This is the lower housing of a screw terminal, slid on from the front after the current bar is soldered. Datum: screw axis, top of the support rail, whose face is 11 mm behind.

- It stands on a flange 19.7 mm down that ends 11.7 mm in front. Leads rise through slots in it on the terminal's centreline, from 3.3 mm in front to 13.9 mm behind. Midway between terminals, ribs 1.5 mm wide and up to 1.6 mm high run back along it from 3.2 mm in front.
- Upper housing: 7.4 mm wide, 5.9 mm inside. Its walls end 3 mm down on the left and 7 mm on the right, from 7.2 mm in front to 5 mm behind. A rib on its right, 8.2 to 9.4 mm behind, can hold this part against a forward pull.
- Clamp cage: 5.6 x 5 mm, floor at 4.3 mm down, with a guard 3 to 4 mm in front that reaches 6.6 mm down. It rises 3.2 mm and must not turn.
- Current bar: contact 3.2 mm wide, underside at datum height. Its solder eye, 5.4 mm square, is centred 9.8 mm down and 0.3 mm in front. The eye's tail comes down 8.9 to 10.8 mm behind and runs forward to it, 0.5 to 1.3 mm left of the axis.
- Wire: up to 4 mm², pulled with 50 N.
- Pitch 7.5 mm; 220,000 a year.

Thin walls beside live metal and a high count lead to flame-retardant PA6 from a multi-cavity mould, with slides for the hollows.

A funnel, 4.8 x 9.7 mm at the face, narrows to a throat about 3.4 mm wide and guides the wire under the bar. A wall behind the clamp stops the wire and carries the bar, so the screwdriver's push runs down to the flange. The well leaves the cage 0.15 mm a side, which lets it slide but not turn.

Below, the part is hollow and open to the rear, so it passes over the soldered eye. Its foot covers only the front 6 mm; behind that the lower edge rises, which keeps the side walls off the flange's ribs. Leads that rise up to 4.9 mm behind the screw come up between these walls; those further back run forward to the eye through the open rear.

An arm on the right reaches back to a key 9.5 mm behind the screw. The upper housing's rib comes down in front of the key and holds the base when a wire is pulled.

CAD program (FreeCAD, mm):

```python
"""Terminal base. Lower half of a pole's housing: it slides on from the front with the cage, covers the solder eye and stands on the flange."""

import math
import FreeCAD as App
import Part
from FreeCAD import Vector

DRAFT = 0.5
SLOPE = math.tan(math.radians(DRAFT))
STACK = 66.6
BOBBIN_H = 74
WALL_Y = STACK / 2 + 0.5
RAIL_Y = STACK / 2 + 7
RAIL_TOP = 56.5
POLE_Y = RAIL_Y + 11
POLE_W, ROOM_W, SLOT_W, PLAY = 7.4, 5.9, 3, 0.1
FACE = -10
TOP = 16
SKIRT = -12.5
BROW = 7
SPLIT_REAR, SPLIT_FRONT, HEEL = 5, -7.2, (-4, -13.5)
SPLIT_Z = {-1: -3, 1: -7}  # too thin for a lap, one wall runs on past the cage: 9 of creepage from cage to cage
ENTRY_W, ENTRY_H, ENTRY_Z = 4.8, 9.7, -2
KEY_Y = 9.4
KEY_H = 3
OPENING, THROAT_W, THROAT_Y, LEDGE, BASE_WALL, STOP_Y = 3.2, 3.4, -5.5, 0.8, 1, 4  # for 4 mm2 wire
CAGE_D = 5
CAGE_T = 1
CAGE_R = 0.5
BAR_W = 3.2
TAIL_Y = 10.8
CAGE_FLOOR = -OPENING - PLAY - CAGE_T
GUARD_Y = -CAGE_D / 2 - CAGE_R - CAGE_T
CHAMBER_Y = CAGE_D / 2 + 1.5 * PLAY


def flat_sided(sections):
    """A solid through sections that have the same number of corners and parallel edges."""
    faces = [Part.Face(Part.makePolygon(s + s[:1])) for s in (sections[0], sections[-1])]
    for a, b in zip(sections, sections[1:]):
        for i in range(len(a)):
            faces.append(Part.Face(Part.makePolygon([a[i - 1], a[i], b[i], b[i - 1], a[i - 1]])))
    return Part.makeSolid(Part.makeShell(faces))


def pocket(width, y0, y1, floor, depth, x=0):
    """A drafted hollow that opens upward from its floor, or downward if depth is negative."""
    sections = []
    for h in (0, depth):
        grow = abs(h) * SLOPE
        x0, x1 = x - width / 2 - grow, x + width / 2 + grow
        z = floor + h
        sections.append([Vector(x0, y0 - grow, z), Vector(x1, y0 - grow, z),
                         Vector(x1, y1 + grow, z), Vector(x0, y1 + grow, z)])
    return flat_sided(sections)


def slab(width, *corners, sides=(-1, 1)):
    """A side view (y, z), counterclockwise, made into a slab, drafted to each side from x = 0."""
    sections = []
    for x in sorted([0] + [side * width / 2 for side in sides]):
        inset = abs(x) * SLOPE
        section = []
        for i, (y, z) in enumerate(corners):
            y0, z0 = corners[i - 1]
            y1, z1 = corners[(i + 1) % len(corners)]
            a = Vector(y - y0, z - z0, 0).normalize()
            b = Vector(y1 - y, z1 - z, 0).normalize()
            k = inset / (1 + a.dot(b))
            section.append(Vector(x, y - k * (a.y + b.y), z + k * (a.x + b.x)))
        sections.append(section)
    return flat_sided(sections)


def base_hollows():
    """The cage's well, its guard's slot and the bar's seat, which open upward; the solder eye's room, downward; the wire funnel."""
    width, seat, rear = POLE_W - 2 * BASE_WALL, BAR_W + 4 * PLAY, SPLIT_REAR + 1
    sections = []
    # the throat's upper corners are filled, as ledges for the bar's tip
    for y, w, h, z, corner in ((FACE, ENTRY_W, ENTRY_H, ENTRY_Z, PLAY),
                               (THROAT_Y, THROAT_W + PLAY, OPENING + PLAY, -OPENING / 2, LEDGE),
                               (GUARD_Y, THROAT_W, OPENING, -OPENING / 2, LEDGE)):
        x, z0, z1 = w / 2, z - h / 2, z + h / 2
        sections.append([Vector(-x, y, z0), Vector(x, y, z0), Vector(x, y, z1 - corner),
                         Vector(x - corner, y, z1), Vector(corner - x, y, z1), Vector(-x, y, z1 - corner)])
    funnel = flat_sided(sections)
    up = [pocket(ROOM_W, -CHAMBER_Y, CHAMBER_Y, CAGE_FLOOR, 2 * TOP),
          pocket(seat, THROAT_Y, 0, -PLAY, 2 * TOP),
          pocket(seat - 2 * PLAY, GUARD_Y - 2 * PLAY, -CAGE_D / 2, CAGE_FLOOR - BASE_WALL, 2 * TOP)]
    down = [pocket(width, FACE + BASE_WALL, rear, SPLIT_Z[1] - PLAY - BASE_WALL, SKIRT),
            pocket(width - BASE_WALL, THROAT_Y - BASE_WALL, rear, CAGE_FLOOR - BASE_WALL, -TOP, PLAY - BASE_WALL / 2)]
    return up + down + [funnel]


def on_flange(y):
    """A point of the top flange's drafted face, as a pole sees it."""
    return y, BOBBIN_H / 2 - RAIL_TOP - (POLE_Y - y - WALL_Y) * SLOPE


front, rear, low = SPLIT_FRONT - PLAY, SPLIT_REAR - PLAY, SPLIT_Z[1] - BASE_WALL
key, top = KEY_Y + PLAY, -2 * PLAY
parts = []
for side, seam in SPLIT_Z.items():
    parts.append(slab(POLE_W, on_flange(FACE), on_flange(HEEL[0]), (rear, HEEL[1]), (rear, seam - PLAY), (front, seam - PLAY),
                      (front, BROW), (FACE + 1, BROW), (FACE, BROW - 1), sides=[side]))
# between the hood's walls: the funnel's roof, and the back wall that stops the wire and carries the current bar
parts.append(slab(ROOM_W - 2 * PLAY, (front - 1, low), (STOP_Y, low), (STOP_Y, 0), (0, 0), (0, 1), (-CHAMBER_Y, 1), (front - 1, 3.2)))
# an arm with a key at its end, in front of which a rib of the hood comes down
parts.append(slab(SLOT_W - 2 * PLAY, (STOP_Y - 1, -KEY_H), (TAIL_Y, -KEY_H), (TAIL_Y, top), (STOP_Y - 1, top), sides=[1]))
parts.append(slab(ROOM_W - 6 * PLAY, (key, -KEY_H), (TAIL_Y, -KEY_H), (TAIL_Y, top), (key + 0.5, top), (key, top - 1), sides=[1]))

base = parts[0].multiFuse(parts[1:]).removeSplitter()
for hollow in base_hollows():
    base = base.cut(hollow)

result = base.removeSplitter()
Part.show(result)
```
